This panel closes a recess in a toy drone's roof and frames its power button and status window. The recess is 16.6 × 25.6 mm with 1.8 mm corners at the foot of its walls, which lean out by 1°, and its floor is a ledge round a 14.4 × 23.4 mm opening. From the recess's centre and floor: the roof's skin lies 2.8 mm up at the front and 1.7 mm at the rear, gently crowned. A 5.8 mm square button sits 7 mm aft, its 7.4 mm square flange to be stopped at +0.4 mm; an 8.2 × 3.4 mm window sits 9.3 mm ahead, its 10.6 × 4.4 mm flange to be stopped at the same height. A 0.8 mm circuit board, which bears up against the roof's pads, has its top at -2.7 mm, with 1.7 mm holes 4.6 mm either side and 0.2 mm ahead, and a 1.8 mm locating hole 1.7 mm ahead. We build 100,000 a year; the drone may fall 1.5 m.

The visible face has to continue the roof, carry no screw heads and guide the button. Moulded ABS suits the shape and the volume.

The panel is 16.2 × 25.2 mm, which leaves 0.2 mm all round at the ledge and, as its sides lean in by 1° and the recess's lean out, up to 0.3 mm at the skin. Its top follows the roof's crown. It is hollowed to a skin of about 0.95 mm with a 1.05 mm rim that stands on the ledge.

Two 3 mm bosses reach down toward the board. Screws come up through the board into 1.1 mm pilots, so that board and panel clamp the roof between them and nothing shows outside. For this the bosses end at -2.6 mm, 0.1 mm short of the board on its pads. If they ended at -2.7 mm, level with the roof's pads, the screws would only pull the board against the bosses, and a boss moulded slightly long would leave the panel loose on its ledge. A 1.4 mm pin goes through the locating hole with 0.2 mm of play all round and guides the board on; the 1.4 mm screws, with 0.15 mm in their holes, then place it. The pin's free tip also takes the mould's gate, where the mark is hidden.

The openings have 0.2 mm of play round button and window. Ahead, the window's flange meets the rim after 0.05 mm, but the play aft lets it give way. Collars round them come down to +0.4 mm, where they stop the flanges.

The model, in build123d:

```python
"""Top panel, in the drone's coordinates: the nose points to -y, and the centre of the recess's floor lies at (0, -26.8, 32.6)."""

import functools
import math
from build123d import *

SKIN = 0.95
SPLIT_Z = 16  # where the upper shell meets the lower frame
DRAFT = 1
CHEEK_ROWS = [(-63, 14, 13.7, 33.3, 12.7, 34.2, 35.4, 0), (-53, 14.2, 13.9, 33.3, 12.9, 34.2, 35.4, 0), (-33, 13.6, 13.3, 33.3, 12.3, 34.3, 35.4, 0)]
SPINE_ROWS = [(-27, 12.9, 11.1, 32.9, 10.2, 34.1, 35.1, 0), (-14, 12.8, 10.5, 31.9, 9.2, 33.6, 34.3, 0.1), (4, 12.7, 10.2, 29.6, 8.4, 31.8, 32.5, 0.3),
              (22, 12.5, 9.8, 27, 7.7, 29.2, 29.9, 0.4), (40, 12.3, 9.2, 24.1, 6.9, 25.7, 26.3, 0.4), (57, 12.2, 8.6, 20.3, 6.2, 21.4, 22, 0.3)]
NOSE_X = (11.1, 15)
NOSE_CREASE = [(-58.4, 14.2, 4), (-62, 22.5, 13), (-61.2, 35.7, 5)]
NOSE_FLANK = [(-56, 14.9, 3), (-58.6, 22.5, 11), (-58, 29.7, 1.5)]
NOSE_ROOM_X = (10.6, 14)
NOSE_ROOM_CREASE = [(-57.9, 12, 1), (-57.7, 25, 20), (-57.4, 34.7, 2.5)]
NOSE_ROOM_FLANK = [(-55.3, 12, 1), (-55.1, 25, 20), (-54.9, 29.5, 1.2)]
TAIL_Y, TAIL_BULGE, TAIL_RAKE = 54.5, 5, 0.75
PANEL_W, PANEL_L, PANEL_Y, PANEL_R, PANEL_SEAT = 16.2, 25.2, -26.8, 1.6, 32.6
BUTTON_W = 5.8
BUTTON_Y = -19.8
WINDOW_W, WINDOW_L, WINDOW_Y = 8.2, 3.4, -36.1
COLLAR_Z = 33  # underside of the panel round button and window
KEY_Z = 29.1
KEY_T = 0.8
KEY_SCREWS = [(-4.6, -27), (4.6, -27)]
KEY_PIN = (0, -28.5)
KEY_PIN_D = 1.4
KEY_PIN_Z = 28.4
SCREW_L = 4.5
PILOT_D = 1.1
BOSS_D = 3
BOSS_GAP = 0.1  # between boss and board, so that the screws clamp the roof
UP = (Align.CENTER, Align.CENTER, Align.MIN)


def lean(height, angle=DRAFT):
    return height * math.tan(math.radians(angle))


def block(x0, x1, y0, y1, start, end, taper=0.0, radius=0.0):
    """A box drawn at height start, with that corner radius; it narrows toward end by the taper, or widens if that is negative."""
    grow = lean(abs(end - start), max(-taper, 0))
    wide, narrow = (end, start) if taper < 0 else (start, end)
    size = (abs(x1 - x0) + 2 * grow, abs(y1 - y0) + 2 * grow)
    with BuildPart() as box:
        with BuildSketch(Plane(((x0 + x1) / 2, (y0 + y1) / 2, wide), x_dir=(1, 0, 0), z_dir=(0, 0, narrow - wide))):
            if radius:
                RectangleRounded(*size, radius + grow)
            else:
                Rectangle(*size)
        extrude(amount=abs(end - start), taper=abs(taper))
    return box.part


def post(x, y, d, start, end, taper=0.0):
    """A round pin of diameter d at height start; it narrows toward end by the taper."""
    radii = [d / 2, d / 2 - lean(abs(end - start), taper)][::1 if end > start else -1]
    with BuildPart() as pin, Locations((x, y, min(start, end))):
        if taper:
            Cone(*radii, abs(end - start), align=UP)
        else:
            Cylinder(d / 2, abs(end - start), align=UP)
    return pin.part


def hull_section(row, wall):
    y, base, flank, flank_z, edge, edge_z, crown, step = row
    foot = SPLIT_Z - 3 * wall if y > SPINE_ROWS[0][0] - 1 or wall else SPLIT_Z
    base += (base - flank) * (SPLIT_Z - foot) / (flank_z - SPLIT_Z)
    side = [(base - wall, foot), (flank - wall, flank_z - (0.45 + step) * wall), (edge - (0.45 + step) * wall, edge_z - wall)]
    if not wall:
        side = [*side[:2], (edge + 0.25 * (flank - edge), edge_z - 0.25 * (edge_z - flank_z) - step - 0.05), side[2]]
    left, right = [(x, y, z) for x, z in side], [(-x, y, z) for x, z in side]
    with BuildLine() as outline:
        Polyline(*right[::-1], *left)
        ThreePointArc(left[-1], (0, y, crown - wall), right[-1])
    return outline.wire()


def nose_profile(x, corners):
    """The nose seen from the side, run on past the tail."""
    points = [(70, corners[0][1]), *[c[:2] for c in corners], (70, corners[-1][1])]
    with BuildSketch(Plane.YZ.offset(x)) as profile:
        with BuildLine():
            Polyline(*points, close=True)
        make_face()
        for y, z, radius in corners:
            fillet(profile.vertices().sort_by_distance((y, z, 0))[0], radius)
    return profile.sketch.face().outer_wire()


@functools.cache
def nose_envelope(wall=0.0):
    """Gives the cheeks their rounded front and the chamfer that runs round it."""
    share = wall / SKIN
    mix = lambda outer, inner: [tuple(a + (b - a) * share for a, b in zip(p, q)) for p, q in zip(outer, inner)]
    crease, flank = mix([NOSE_X], [NOSE_ROOM_X])[0]
    inner, outer = mix(NOSE_CREASE, NOSE_ROOM_CREASE), mix(NOSE_FLANK, NOSE_ROOM_FLANK)
    return Solid.make_loft([nose_profile(-flank, outer), nose_profile(-crease, inner), nose_profile(crease, inner), nose_profile(flank, outer)], ruled=True)


def tail_envelope(wall):
    with BuildPart() as tail:
        for z in (SPLIT_Z - 5, 38):
            end = TAIL_Y - 1.3 * wall - TAIL_RAKE * (z - SPLIT_Z)
            with BuildSketch(Plane.XY.offset(z)):
                with BuildLine():
                    ThreePointArc((-15, end - TAIL_BULGE), (0, end), (15, end - TAIL_BULGE))
                    Polyline((15, end - TAIL_BULGE), (15, -70), (-15, -70), (-15, end - TAIL_BULGE))
                make_face()
        loft(ruled=True)
    return tail.part


@functools.cache
def hull(wall=0.0):
    """The fuselage above the split; with a wall, the room inside it."""
    with BuildPart() as body:
        add(Solid.make_loft([hull_section(row, wall) for row in CHEEK_ROWS + SPINE_ROWS[:1]], ruled=True))
        add(Solid.make_loft([hull_section(row, wall) for row in SPINE_ROWS]))
        add(nose_envelope(wall), mode=Mode.INTERSECT)
        add(tail_envelope(wall), mode=Mode.INTERSECT)
    return body.part


def rounded_well(width, length, y, radius, start, end, taper=0.0):
    """A round-cornered block on the centre line."""
    return block(-width / 2, width / 2, y - length / 2, y + length / 2, start, end, taper, radius)


with BuildPart() as hollow:
    add(rounded_well(PANEL_W - 2.1, PANEL_L - 2.1, PANEL_Y, 0.8, PANEL_SEAT - 1, 37))
    add(hull(SKIN), mode=Mode.INTERSECT)
    add(rounded_well(BUTTON_W + 2.5, BUTTON_W + 2.5, BUTTON_Y, 2, COLLAR_Z, 37), mode=Mode.SUBTRACT)  # collars
    add(rounded_well(WINDOW_W + 2.6, WINDOW_L + 2.6, WINDOW_Y, 2.2, COLLAR_Z, 37), mode=Mode.SUBTRACT)
with BuildPart() as panel:
    add(rounded_well(PANEL_W, PANEL_L, PANEL_Y, PANEL_R, PANEL_SEAT, 37, DRAFT))
    add(hull(), mode=Mode.INTERSECT)
    add(hollow.part, mode=Mode.SUBTRACT)
    for x, y in KEY_SCREWS:
        add(post(x, y, BOSS_D, KEY_Z + KEY_T + BOSS_GAP, 34.3, -0.6))
        add(post(x, y, PILOT_D, KEY_Z + KEY_T, KEY_Z + SCREW_L + 0.5), mode=Mode.SUBTRACT)
    add(post(*KEY_PIN, KEY_PIN_D, KEY_PIN_Z, 34.6, -0.6))
    chamfer(panel.edges().group_by(Axis.Z)[0], 0.15)
    add(rounded_well(BUTTON_W + 0.4, BUTTON_W + 0.4, BUTTON_Y, 1, 32, 37), mode=Mode.SUBTRACT)
    add(rounded_well(WINDOW_W + 0.4, WINDOW_L + 0.4, WINDOW_Y, 1.2, 32, 37), mode=Mode.SUBTRACT)

result = panel.part
```
